A sprung block slides up under a fixed cap plate and must stop after 35 mm, before its springs go solid. At its lowest, its top is 76 mm below the cap. Design the stop that hangs under the cap.

The cap has an M5 thread, 7 mm deep, for it. Measured from that thread's axis, a lifting screw of 6 mm diameter stands 9.2 mm away and a 15 mm spring 14.3 mm away; touch neither. The block's top ends 2 mm to one side of the axis, so part of the stop will overhang it. When a belt jams, the block pushes up with 790 N. The place is damp but sheltered. Two per machine, 400 a year.

76 − 35 leaves 41 mm, which is the sleeve's length. It is a plain round part, turned and parted from 304 bar, since it stays damp.

The lifting screw's flank is 6.2 mm from the axis. An outside diameter of 11 mm leaves 0.7 mm there and 1.3 mm to the spring.

An M5 × 40 screw passes up through a 5.3 mm bore into the cap. Its head sits in a counterbore 8.8 mm wide and 7 mm deep, 2 mm below the end, so the block meets the sleeve and never the screw. The grip of 34 mm leaves 6 mm of screw in the cap's 7 mm thread.

The end face is a ring of 34 mm². About 22 mm² of it lies over the block, so a jam presses with 790 / 22 = 36 MPa.

The part in CadQuery (millimetres):

```python
"""Stop sleeve, drawn upside down: z = 0 lies against the cap, and the counterbored end meets the block."""

import cadquery as cq

FOOT_T = 11
BRACKET_H = 113
UPRIGHT_L = 228
CAP_H = FOOT_T + UPRIGHT_L
SLIDE_H = 50
SLIDE_TRAVEL = 35
STOP_L = CAP_H - BRACKET_H - SLIDE_H - SLIDE_TRAVEL  # the sleeve's length
STOP_D, STOP_BORE, STOP_SINK, STOP_GRIP = 11, 5.3, 8.8, 34  # the head of its M5 screw is sunk

result = (
    cq.Workplane("XY")
    .circle(STOP_D / 2)
    .extrude(STOP_L)
    .faces(">Z")
    .workplane()
    .cboreHole(STOP_BORE, STOP_SINK, STOP_L - STOP_GRIP)
)
```
